A lid is wanted for the topmost part of a laboratory pump, to keep splashed solvent off the solder joints of a pressure transducer. It closes a round, open-topped housing of 68.3 mm outside diameter and is held by three radial M3 screws, 120 degrees apart, 6 mm below the housing's rim. A cable grommet sticks out of the housing's side, with its upper edge 16.7 mm below the rim, and has to stay free. We need 400 a year and have no money for press tools.

A shallow round cup is easily spun from sheet over a plain turned former, which avoids the press tool that drawing would need. I use 1.5 mm 3003-H14, a half-hard aluminium that still forms well, and paint it.

The cup is 72 mm outside and 69 inside, so it slips over the housing with 0.35 mm all round. Its skirt reaches 16 mm below the housing's rim, past the screws but short of the grommet. The total height is 31 mm, which leaves 13.5 mm free above the rim.

The top edge has a 5 mm outside radius, so the metal flows round the former without a sharp corner. Three 3.4 mm holes are drilled 10 mm above the skirt's edge, where the M3 screws meet the housing.

The model, in build123d:

```python
"""Transducer cover. z = 0 is the skirt's edge, 16 mm below the housing's rim.

HEIGHT and HAT_SCREW_Z are the heights of the cover's top and of its screws above the bench that the pump stands on.
"""

from build123d import *

CLEAR = {3: 3.4, 4: 4.5, 5: 5.5, 6: 6.6, 8: 9}
HEIGHT = 1030
SHEET = 1.5
HAT_D, HAT_H, HAT_R, HAT_SCREW_Z, HAT_ANGLES = 72, 31, 5, 1009, (270, 30, 150)


def outline(points, plane=Plane.XZ):
    """A closed sketch; a third number rounds that corner."""
    with BuildSketch() as sketch:
        Polygon(*[p[:2] for p in points], align=None)
        for x, y, radius in [p for p in points if len(p) == 3]:
            fillet(sketch.vertices().sort_by_distance((x, y, 0))[0], radius)
    return plane * sketch.sketch


def facing(at, way):
    return Location(Plane(origin=at, z_dir=way))


def holes(places, d, depth=None):
    with Locations(*places):
        Hole(d / 2, depth)


def round_the_hat(radius, z):
    return [Rot(0, 0, a) * facing((radius, 0, z), (1, 0, 0)) for a in HAT_ANGLES]


r = HAT_D / 2
with BuildPart() as cover:
    revolve(outline([(r - SHEET, 0), (r, 0), (r, HAT_H, HAT_R), (0, HAT_H), (0, HAT_H - SHEET), (r - SHEET, HAT_H - SHEET, HAT_R - SHEET)]))
    holes(round_the_hat(r, HAT_SCREW_Z - HEIGHT + HAT_H), CLEAR[3], 2 * SHEET)

result = cover.part
```
